- 1,000 a year, one for each ball screw.
- Clamps the inner ring of the screw's thrust bearing against a shaft shoulder, and must stay tight at 3,000 rpm with constant reversing.
- Thrust: 2.8 kN either way.
- Measured from the bearing's outward face: the shaft is 15 mm thick up to 19 mm and may be machined to suit. A 14 mm drive journal follows, and a coupling slides onto it.
- The inner ring is 27 mm across; the outer ring beside it stands still.
- A fixed ring with a 36 mm bore surrounds the first 7 mm. The end block's face lies at 11.5 mm, so tools can reach in from the side only beyond that.

The place for the spanner decides this nut's length. The block hides the first 11.5 mm, so I make the nut 18 mm long and put everything that needs a tool in its outer part. Four slots, 5 mm wide and 3 mm deep, run over the last 6 mm. Two M4 set screws stand 14 mm from the clamping face, where a key reaches them from the side. They lie between the slots and lock the nut on its thread.

An outside diameter of 26 mm keeps the face on the 27 mm inner ring and off the standing one. To stay tight, the nut must clamp harder than the 2.8 kN thrust. With 5.6 kN of clamping and the whole thrust on top, the contact pressure is about 8,400 / 300 = 28 MPa, which steel bears easily.

The thread is M15 x 1, fine enough to set the clamping gently. Its core may be as small as 13.92 mm, which would not pass over the 14 mm journal. So the nut must be bored to between 14.05 and 14.15 mm before the thread is cut, which tolerance 6H still allows. The nut is turned from free-cutting steel, with face and thread cut in one chucking, because a face out of square would bend the shaft. The slots are milled and the nut is blackened.

CAD program (CadQuery, mm):

```python
"""Slotted nut."""

import cadquery as cq

LEAD_IN = 0.5
SPANNER_SLOT = 5
FIXED_BORE = 15
LOCKNUT_D = 26
LOCKNUT_L = 18
LOCKNUT_SCREW = 14
LOCKNUT_SLOT_L = 6
LOCKNUT_SLOT_DEPTH = 3

nut = (
    cq.Workplane("XY")
    .circle(LOCKNUT_D / 2)
    .extrude(LOCKNUT_L)
    .faces("<Z")
    .edges()
    .chamfer(LEAD_IN)
)
nut = nut.faces(">Z").workplane().hole(FIXED_BORE)

slots = (
    cq.Workplane("XY", origin=(0, 0, LOCKNUT_L))
    .polarArray(LOCKNUT_D / 2, 45, 360, 4)
    .slot2D(2 * LOCKNUT_SLOT_DEPTH, SPANNER_SLOT)
    .extrude(-LOCKNUT_SLOT_L)
)
screw_holes = (
    cq.Workplane("XZ", origin=(0, 0, LOCKNUT_SCREW))
    .circle(4 / 2)
    .extrude(LOCKNUT_D, both=True)
)

result = nut.cut(slots).cut(screw_holes)
```
